One vessel serves a parts washer as sink and reservoir, holding at least 76 L to the brim and 38 L of water-based detergent in use, within 900 x 600 x 300 mm. From the middle of its underside (x right, y back), it stands on four brackets cornered on a 666 x 414 mm rectangle, drains through an 18 mm spigot at x 215, y -90, and carries 20 kg of work on a shelf 140 mm up, on ledges 140 mm up at the front and back and 120 mm up on the left; a lid 778 x 528 mm inside closes over the rim, hinged on a 600 mm leaf behind. The rear wall also carries the lid's stay and the right one the pump, a 12 mm gland at y 126, 194 mm up, and M4 screws at y 54 and 150, 196 mm up; we make 20,000 a year and weld leak-tight seams by hand.

A folded tub would need four 264 mm corner seams, over a metre of hand welding. I draw it from 1.2 mm DC04 steel instead, which leaves one leak-tight weld by hand, at the drain. The tub is 4.7 times as deep as its corner radius, and in DC01, a grade for bending and shallow draws, the corners would be likely to split. DC04 is a deep-drawing grade; it costs a little more, but welds and takes powder coat just as well.

Drawing asks for 1.5 degrees of draft, 56 mm corners in plan and a 21 mm inside radius at the floor. The holes are pierced afterwards, so that the draw does not stretch them.

The inside averages about 716 x 466 x 263 mm, or 87 L. In use, 38 L over about 0.325 m² stands 117 mm deep, so the ledges keep the work about 20 mm clear and the wall holes stay well above the liquid.

Shallow panels, sunk inward, stiffen the walls. The end ones deepen by 2.9 mm over 118 mm, where the wall itself tapers 3.1 mm, so the tub still leaves its punch.

The rim is 24 mm wide and turned down 13 mm. It stiffens the edge, seats the lid and gives the hinge leaf a face. Powder coat protects the steel.

CAD program (build123d, mm):

```python
"""Tub."""

from math import radians, tan
from build123d import *

STOUT = 1.2
TUB_T = STOUT  # DC04, a deep-drawing grade
M4_HOLE = 4.5
LEG_H = 614
CORE, TUB_H, TUB_R, DRAFT, RIM_R, LIP = (600, 350), 264, 56, 1.5, 87, 13
TAPER = tan(radians(DRAFT))
END_PANEL = (305, 118, 22, 668, 2.9)  # length, height, corner, level of its foot, depth at its top
SIDE_PANEL = (580, 112, 35, 652, 1.5)  # the panels are sunk, not raised, so that the tub leaves its punch
DRAIN, DRAIN_HOLE = (215, -90), 18.2
MODULE_Y, MODULE_Z = 102, 821
BOX_SCREWS = [(48, -11), (-48, -11)]
LEAD_AT = (-24, -13)
GLAND_HOLE = 12.3


def strip(points, t):
    """Section of bent sheet. One face follows the points (u, v, inside radius); the metal lies on its left."""
    at = [Vector(p[:2]) for p in points]
    left = [Vector(0, 0, 1).cross(b - a).normalized() for a, b in zip(at, at[1:])]
    far = [p + (m + n) * t / (1 + m.dot(n)) for p, m, n in zip(at, left[:1] + left, left + left[-1:])]
    with BuildSketch() as section:
        Polygon(*at, *far[::-1], align=None)
        for n in range(1, len(at) - 1):
            inner, outer = (far, at) if left[n - 1].cross(left[n]).Z > 0 else (at, far)
            fillet(section.vertices().sort_by_distance(inner[n])[0], points[n][2])
            fillet(section.vertices().sort_by_distance(outer[n])[0], points[n][2] + t)
    return section.sketch


def drawn(core, section):
    """A pressing, mouth up: the section runs along the sides of the core rectangle and turns about its corners."""
    x, y = core[0] / 2, core[1] / 2
    end, side = (Plane((x, y, 0), (i, j, 0), (j, -i, 0)) * section.face() for i, j in ((1, 0), (0, 1)))
    with BuildPart() as shell:
        extrude(end, y, dir=(0, -1, 0))
        extrude(shell.faces().sort_by(Axis.X)[0], x)
        revolve(end, Axis((x, y, 0), (0, 0, 1)), 90)
        extrude(side, x, dir=(-1, 0, 0))
        mirror(about=Plane.XZ)
        mirror(about=Plane.YZ)
    return shell.part


def wall(side, along, level):
    """A place on the outside of a tub wall: 0 front, 1 right, 2 rear, 3 left.

    Levels count from the ground, LEG_H below the tub's underside, where z = 0.
    """
    z = level - LEG_H
    return Rot(Z=90 * side) * Pos(along, -CORE[1 - side % 2] / 2 - TUB_R - z * TAPER, z) * Rot(X=90 + DRAFT)


def tub_panels(inset):
    """Wedges that run out toward the tub's floor."""
    panels = []
    for side, (length, height, corner, level, depth) in enumerate([SIDE_PANEL, END_PANEL] * 2):
        with BuildPart() as panel:
            with BuildSketch():
                RectangleRounded(length, 2 * height, corner)
            extrude(amount=depth + 0.5, taper=60)
            split(bisect_by=Plane((0, 0, 0), z_dir=(0, -depth, height)), keep=Keep.BOTTOM)
        panels.append(wall(side, 0, level) * Rot(Y=180) * Pos(Z=inset) * panel.part)
    return panels


TUB_LINE = [(0, 0), (TUB_R, 0, 21), (TUB_R + (TUB_H - TUB_T) * TAPER, TUB_H - TUB_T, 6),
            (RIM_R - TUB_T, TUB_H - TUB_T, 2), (RIM_R - TUB_T, TUB_H - LIP)]
ON_WALL = wall(1, MODULE_Y, MODULE_Z) * Rot(Y=180)
TUB_HOLES = [(Pos(DRAIN), DRAIN_HOLE), (ON_WALL * Pos(LEAD_AT), GLAND_HOLE), *[(ON_WALL * Pos(at), M4_HOLE) for at in BOX_SCREWS]]

with BuildPart() as tub:
    add([drawn(CORE, strip(TUB_LINE, TUB_T)), *tub_panels(TUB_T)])
    add(tub_panels(0), mode=Mode.SUBTRACT)
    for at, d in TUB_HOLES:
        with Locations(at):
            Hole(d / 2, 2 * TUB_T)

result = tub.part
```
